This block closes the left rear of a bench sharpener's frame; 20 a year. x runs outward from its inner face, y rearward from its front face, z up from the bench.

- Beam, 25 mm square, 6.2 mm slots, M5 thread in its end: butts on x 0, centred at y 14.5, z 19.5.
- Side member on y 0: tongue x 10–26, z 2–7, 4 long. M4 tie rods at x 39.5, z 8 and 36, end at y 27.
- 8 mm guide rod, x 18, z 18, ends at y 5; it sets the gantry's line.
- 8 mm bar, y 13, z 39.5, ends at x 6.
- Idler housing on z 45: M3 studs at (9.8, 13) and (20, 13); dowel 8 × 3 at (37, 11).
- Rubber foot, 12 mm, at (20, 14), top at z 3.5.
- Home switch, 5 × 17, x 27, z 32, nose at the front; leads leave below at x 2.5–8.

The gantry stops on the front face. Belts pull up to 50 N a run.

Nearly every face carries a neighbour, so this is a solid-looking block, 46 × 27 × 43 mm, printed in PETG.

The beam's screw is the hardest load. Tightened to 2 N m, an M5 pulls about 2 N m/(0.2 × 5 mm) = 2,000 N. A 15 mm washer spreads that to 13 MPa, on a seat 6 mm thick. The block is printed on its outer side with twelve skins, which make that seat solid. Two keys, 7 mm long and 5.8 mm wide, enter the beam's slots and stop it turning.

The guide rod's bore is 8 mm and reamed, because it sets the gantry's line. The bar only needs holding, so its hole is 8.2 mm and runs 0.7 mm past the bar's end, for scatter in the frame's width.

The tie rods' nuts sit in pockets 7 mm deep, open to the outside, so nothing stands out behind. The switch slides into a 5.2 mm through bore, and its leads lie in grooves 3 mm deep.

The part in build123d (millimetres):

```python
"""Left rear corner.

Drawn in its place in the frame, first on the right and then mirrored to the left.
The brief's point (x, y, z) lies at (-114 - x, 217 + y, z) in the finished part.
"""

from build123d import *

EDGE = 1  # broken edges of the large prints
FINE = 0.5  # broken edges of the small ones, and the lead-in of bores
PLAY = 0.2  # a side, between printed faces
CLEAR = {2: 2.4, 3: 3.4, 4: 4.5, 5: 5.5}  # clearance holes
HEAD_ROOM = {2: 4.6, 3: 6.4, 4: 8.4, 5: 9.4}  # counterbores
ROD = 8  # guide rods and cross bars, h6
UP, DOWN, RIGHT, LEFT, BACK, FORE = (0, 0, 1), (0, 0, -1), (1, 0, 0), (-1, 0, 0), (0, 1, 0), (0, -1, 0)
CUT = Mode.SUBTRACT
END_ROOM = 0.7  # behind the ends of the cross bars, for the scatter of the frame's width


def middle(span):
    return (span[0] + span[1]) / 2


def length(span):
    return span[1] - span[0]


def around(centre, width):
    return centre - width / 2, centre + width / 2


def grown(span, by):
    return span[0] - by, span[1] + by


def facing(point, way):
    """A place whose z axis points along way."""
    return Location(Plane(origin=point, z_dir=way))


def block(x, y, z, edge=0, mode=Mode.ADD):
    """A box between three spans, its edges broken."""
    with BuildPart(mode=Mode.PRIVATE) as box:
        with Locations((middle(x), middle(y), middle(z))):
            Box(length(x), length(y), length(z))
        if edge:
            chamfer(box.edges(), edge)
    add(box.part, mode=mode)


def turned(profile, place=Location(), mode=Mode.ADD):
    """A half section of (radius, height) points, revolved about the z axis of place."""
    with BuildPart(mode=Mode.PRIVATE) as body:
        with BuildSketch(Plane.XZ):
            Polygon(*profile, align=None)
        revolve(axis=Axis.Z)
    with Locations(place):
        add(body.part, mode=mode)


def bore(point, way, d, depth, lead=0):
    """A hole from point on a face that looks along way."""
    mouth = [(d / 2 + lead, 0), (d / 2, -lead)] if lead else [(d / 2, 0)]
    turned([(0, 0), *mouth, (d / 2, -depth), (0, -depth)], facing(point, way), CUT)


def screw_hole(seat, way, d, grip, sunk=0):
    """A clearance hole under a screw's seat, and the counterbore over it."""
    bore(seat, way, CLEAR[d], grip)
    if sunk:
        bore(Vector(seat) + Vector(way) * sunk, way, HEAD_ROOM[d], sunk)


def insert_hole(point, way, d, depth):
    """The hole of a heat-set insert."""
    bore(point, way, d + 1, depth)


LARGE_WASHER = (5.3, 15, 1)  # ISO 7093 M5
FOOT = (12, 10.1, 3.5)  # top, sole, height
UNDER = 2  # underside of the frame
INNER, OUTER = 114, 160  # the corners' sides
REAR = 244
BEAM = 25  # square extrusion with a 6 mm slot in each face
REAR_BEAM = (REAR - BEAM / 2, 19.5)
BEAM_GRIP = 6  # solid print under the end screw's large washer, which bears 2 N m with 13 MPa
BEAM_SINK = LARGE_WASHER[1] + 2 * PLAY
KEY = (7, 5.8, (0.5, 6.5))  # keys in the slots: length, width, depths
PEDESTAL_BACK = 85
MOTOR_AT = (134, 51.5)
DOCK = ((INNER, 147), (73.5, PEDESTAL_BACK), (7, 45.5))  # a pocket in the front corner; only its floor's height is used here
FLOOR_TOP = DOCK[2][0]
TONGUE = ((124, 140), 4)  # floor tongues
CORNER_FRONT, CORNER_TOP = 217, 45
TIE_X = 153.5
TIE_Z = (8, 36)
TIE_SEAT = 237
NUT_ROOM = 11.5
Y_ROD, Y_ROD_SPAN = (132, 18), (4, 222)  # x, z
REAR_BAR, REAR_BAR_LONG = (230, 39.5), 240
FEET = ((147, 14), (134, 231))
FOOT_SEAT = FOOT[2]
BELT_RADIUS = 5.1  # pitch radius of 16 teeth GT2
REAR_AXLES = [(MOTOR_AT[0], REAR_BAR[0]), (MOTOR_AT[0] - 2 * BELT_RADIUS, REAR_BAR[0])]
DOWEL, DOWEL_AT = (8, 3), (151, 228)
REED = (5, 17)  # sealed home switches; each closes about 5 mm before the end stop
Y_HOME = (-141, CORNER_FRONT + PLAY, 32)
WIRE_WAY, WIRE_DEEP = (-122, -116.5), 3  # a groove behind and under the block, in which the home switch's two leads are glued


def beam_seat(y, z):
    """Two keys for the beam's slots, and the hole of its end screw."""
    long, wide, (shallow, deep) = KEY
    x = (INNER - long, INNER + 2 * EDGE)
    block(x, around(y, wide), (z + BEAM / 2 - deep, z + BEAM / 2 - shallow), FINE)
    block(x, (y - BEAM / 2 + shallow, y - BEAM / 2 + deep), around(z, wide), FINE)
    screw_hole((INNER + BEAM_GRIP, y, z), RIGHT, 5, BEAM_GRIP)
    bore((OUTER, y, z), RIGHT, BEAM_SINK, OUTER - INNER - BEAM_GRIP, FINE)


def foot_seat(x, y):
    bore((x, y, UNDER), DOWN, FOOT[0] + 2 * PLAY, FOOT_SEAT - UNDER)


def wire_way(y):
    block(WIRE_WAY, y, (UNDER, UNDER + WIRE_DEEP), mode=CUT)


def rear_corner():
    block((INNER, OUTER), (CORNER_FRONT, REAR), (UNDER, CORNER_TOP), EDGE)
    block(grown(TONGUE[0], PLAY), (CORNER_FRONT, CORNER_FRONT + TONGUE[1] + PLAY), (UNDER, FLOOR_TOP + PLAY), mode=CUT)
    beam_seat(*REAR_BEAM)
    bore((Y_ROD[0], CORNER_FRONT, Y_ROD[1]), FORE, ROD, Y_ROD_SPAN[1] - CORNER_FRONT, FINE)
    bore((INNER, *REAR_BAR), LEFT, ROD + PLAY, REAR_BAR_LONG / 2 - INNER + END_ROOM, FINE)
    for z in TIE_Z:
        bore((TIE_X, CORNER_FRONT, z), FORE, CLEAR[4], REAR - CORNER_FRONT)
    for z in ((UNDER, REAR_BEAM[1]), around(TIE_Z[1], NUT_ROOM)):
        block((TIE_X - NUT_ROOM / 2, OUTER), (TIE_SEAT, REAR), z, mode=CUT)
    for x, y in REAR_AXLES:
        insert_hole((x, y, CORNER_TOP), UP, 3, 5.5)
    bore((*DOWEL_AT, CORNER_TOP), UP, DOWEL[0] + 2 * PLAY, DOWEL[1] + FINE, FINE)
    foot_seat(*FEET[1])


with BuildPart() as corner:
    rear_corner()
    mirror(about=Plane.YZ, mode=Mode.REPLACE)
    turned([(0, 0), (ROD / 2, 0), (0, 0.3 * ROD)], facing((-Y_ROD[0], Y_ROD_SPAN[1], Y_ROD[1]), BACK), CUT)  # the drill's point
    x, _, z = Y_HOME
    bore((x, CORNER_FRONT, z), FORE, REED[0] + PLAY, REAR - CORNER_FRONT, 0.3)
    block((x, WIRE_WAY[1]), (REAR - WIRE_DEEP, REAR), around(z, REED[0] - EDGE), mode=CUT)
    block(WIRE_WAY, (REAR - WIRE_DEEP, REAR), (UNDER, z), mode=CUT)
    wire_way((CORNER_FRONT, REAR))

result = corner.part
```
